This part carries one relay on the power board of a mains transfer switch; 24,000 a year. Datum: board top under the magnet's core, z up, contacts toward +y.

- Board: 2.5 mm locating holes at (±8, -15.5). Relays stand at 30 mm pitch in x, under covers with 1 mm walls.
- Magnet: 1 mm steel foot, underside at z 2.4, with 2.5 mm holes at (±6.25, 11.7); yoke 22 mm wide at y -12 to -7.5, z 3.4 to 6.4.
- Two terminals, 8 x 1.2 mm, upright at (±7.5, 31), adjustable 0.7 mm up or down.
- Contact carrier: its 4.5 mm nose crosses y 16 at x 0, underside at z 35 or higher.
- Passing through: coil tags 0.8 x 0.5 mm at (±11.3, 0), spring hook at (0, -21.5), light barrier 5.5 x 4 mm at (8, -21.35).

Contact springs lift the magnet with 8.4 N at y 23.5. Terminals are at 230 V, the magnet's side at touchable low voltage. The coil reaches 125 °C.

Mains and low voltage meet in this part, so a wall at y 16 divides it. The wall rises to z 34, 1 mm under the carrier, and a partition runs from it between the two terminals. Low curbs beside the foot lengthen the surface path round the wall's ends. Two guides on the wall steer the carrier's nose with 0.2 mm a side.

Glass-filled PBT V0 insulates and bears the coil's heat, and moulding gives all these walls in one shot.

The foot rests on four pads. Two pegs pass through it and are staked. With the rear pads at y -9.5 as pivot, each peg holds 8.4 x 33 / 21.2 / 2 = 6.5 N, or 1.3 MPa in its 2.5 mm section. Cheeks locate the yoke with 0.1 mm a side.

Each terminal slides in a socket and along a rib up to z 32, and is glued to both once set. Two dowels place the base on the board, close to the light barrier. The 26.6 mm width leaves room for covers at 30 mm pitch.

CAD program (CadQuery, mm):

```python
"""Relay base, drawn with its two pegs staked. They are moulded straight, 2.3 mm thick and up to z 6.9, so that the foot goes over them."""

import cadquery as cq

DRAFT, COVE = 0.5, 0.4  # degrees; radius of inside corners
TAG_HOLE = 1.3  # in the board, for the coil's tags; the base's own holes are 0.1 smaller
BASE, BASE_FLOOR, BASE_CORNER = ((-13.3, 13.3), (-26, 33.5)), 1.6, 0.6
BASE_RIB, BASE_RIM, BASE_MARGIN, RIB_END, BARRIER_Y = 1.8, 1.2, 0.5, 0.7, 16
SEAT_PLAY = 0.1
DOWEL = (2.4, 2.2)
DOWELS = [(-8, -15.5), (8, -15.5)]
CURB_X, CURB_Y, CHEEK_Y, CURB_HIGH = 10.3, 2.5, (-12, -7.5), 6  # curbs lengthen the creepage from the foot, and cheeks locate the yoke
SLIDEWAY = 4.5
SLIDEWAY_Y = 28.1
SOCKET_Z = (3, 8)
FOOT_Z = 2.4
FOOT_SHEET = 1
FOOT_PAD, FOOT_PADS = 5.4, [(-6.5, -9.5), (6.5, -9.5)]
FOOT_PEGS, PEG, PEG_HEAD = [(-6.25, 11.7), (6.25, 11.7)], 2.5, (4.2, 1)
YOKE_WIDTH = 22
YOKE_Z = FOOT_Z + FOOT_SHEET
POLE_Z = 32
COIL_TAG_X = 11.3
ARMATURE_SHEET = 3
NOSE, NOSE_PLAY, NOSE_GUIDE = 4.5, 0.2, (2.4, 5.5)  # the carrier's nose runs between two guides on the barrier: their width and height
CARRIER_Z = POLE_Z + ARMATURE_SHEET
BARRIER_Z = CARRIER_Z - 1
VANE_AT = (8, -21)
FORK_AT = (VANE_AT[0], -21.35)
FORK_WINDOW = (7.4, 5.2)
CONTACT_X = 7.5
BAR, BAR_SHEET = 8, 1.2  # copper of the fixed terminals: 3.3 A a mm2
FIXED_Y = 31
SPRING_Y = -21.5
HOOK_WINDOW = (2.4, 5)  # in the base's floor


def both(half, middle=0):
    return middle - half, middle + half


def rods(d, z, at):
    """Upright cylinders between two heights."""
    return cq.Workplane("XY", origin=(0, 0, z[0])).pushPoints(at).circle(d / 2).extrude(z[1] - z[0])


def pull(sketch, span, taper=0):
    """Extrudes a sketch between two heights; with taper, its walls lean in by that draft."""
    return cq.Workplane("XY", origin=(0, 0, span[0])).placeSketch(sketch).extrude(span[1] - span[0], taper=taper)


def pads(size, at, radius=0):
    """Rectangles of one size, with round corners if a radius is given."""
    sketch = cq.Sketch().push(at).rect(size[0], size[1]).reset()
    return sketch.vertices().fillet(radius).reset() if radius else sketch


def field(x, y, radius=0):
    return pads((x[1] - x[0], y[1] - y[0]), [(sum(x) / 2, sum(y) / 2)], radius)


COIL_TAGS = [(-COIL_TAG_X, 0), (COIL_TAG_X, 0)]

half, (head, high) = BASE[0][1] - BASE_MARGIN, PEG_HEAD
sockets = [(x, FIXED_Y) for x in both(CONTACT_X)]
guide, guide_top = NOSE / 2 + NOSE_PLAY, BARRIER_Z + NOSE_GUIDE[1]
seat = pads((BAR + 4 * SEAT_PLAY, BAR_SHEET + 2 * SEAT_PLAY), sockets, COVE)

base = (
    pull(field(*BASE, BASE_CORNER), (0, BASE_FLOOR))
    .union(rods(DOWEL[0], (-DOWEL[1], 0), DOWELS))
    .faces("<Z")
    .edges()
    .chamfer(COVE)
)

# barrier between coil and contacts, and the partition between the two breaks; the carrier's guides are left standing on it
front, back = both(BASE_RIB / 2, BARRIER_Y)
barrier = (
    cq.Sketch()
    .polygon([
        (-half, front),
        (half, front),
        (half, back),
        (BASE_RIB / 2, back),
        (BASE_RIB / 2, FIXED_Y),
        (-BASE_RIB / 2, FIXED_Y),
        (-BASE_RIB / 2, back),
        (-half, back),
        (-half, front),
    ])
    .vertices()
    .fillet(RIB_END)
    .reset()
)
base = base.union(pull(barrier, (BASE_FLOOR, guide_top), DRAFT))
for span in ((-half, -guide - NOSE_GUIDE[0]), both(guide), (guide + NOSE_GUIDE[0], half)):
    base = base.cut(pull(field(span, BASE[1]), (BARRIER_Z, guide_top), -DRAFT))
for way in (-1, 1):
    for x, span in ((CURB_X, (CURB_Y, BARRIER_Y)), ((YOKE_WIDTH + BASE_RIM) / 2 + SEAT_PLAY, CHEEK_Y)):
        base = base.union(pull(field(both(BASE_RIM / 2, way * x), span, COVE), (BASE_FLOOR, CURB_HIGH), DRAFT))

# each fixed terminal stands in a socket, against a slideway
for x, y in sockets:
    base = base.union(pull(field(both(SLIDEWAY / 2, x), (SLIDEWAY_Y, y), COVE), (BASE_FLOOR, POLE_Z), DRAFT))
socket = pads((2 * half, BAR_SHEET + 2 * BASE_RIM), [(0, FIXED_Y)], BASE_RIM)
base = base.union(pull(socket, (BASE_FLOOR, SOCKET_Z[1]), DRAFT))

# inside corners where the walls stand on the floor
inset = BASE_MARGIN / 2
base = base.edges(
    cq.selectors.BoxSelector(
        (BASE[0][0] + inset, BASE[1][0] + inset, BASE_FLOOR - 0.1),
        (BASE[0][1] - inset, BASE[1][1] - inset, BASE_FLOOR + 0.1),
        boundingbox=True,
    )
).fillet(COVE)
base = base.cut(pull(seat, (0, SOCKET_Z[0]))).cut(pull(seat, (SOCKET_Z[0], POLE_Z), -DRAFT))

# the magnet's foot lies on four pads, and two pegs are staked through it
foot_pads = (
    cq.Workplane("XY", origin=(0, 0, BASE_FLOOR))
    .pushPoints(FOOT_PADS + FOOT_PEGS)
    .circle(FOOT_PAD / 2)
    .extrude(FOOT_Z - BASE_FLOOR, taper=45)
)
base = (
    base.union(foot_pads)
    .union(rods(PEG, (FOOT_Z, YOKE_Z), FOOT_PEGS))
    .union(rods(head, (YOKE_Z, YOKE_Z + high), FOOT_PEGS))
)

# ways for the coil's tags, the spring's hook and the sensor
base = (
    base.cut(rods(TAG_HOLE - 0.1, (0, BASE_FLOOR), COIL_TAGS))
    .cut(pull(pads(HOOK_WINDOW, [(0, SPRING_Y)], COVE), (0, BASE_FLOOR)))
    .cut(pull(pads(FORK_WINDOW, [FORK_AT], COVE), (0, BASE_FLOOR)))
)

result = base
```
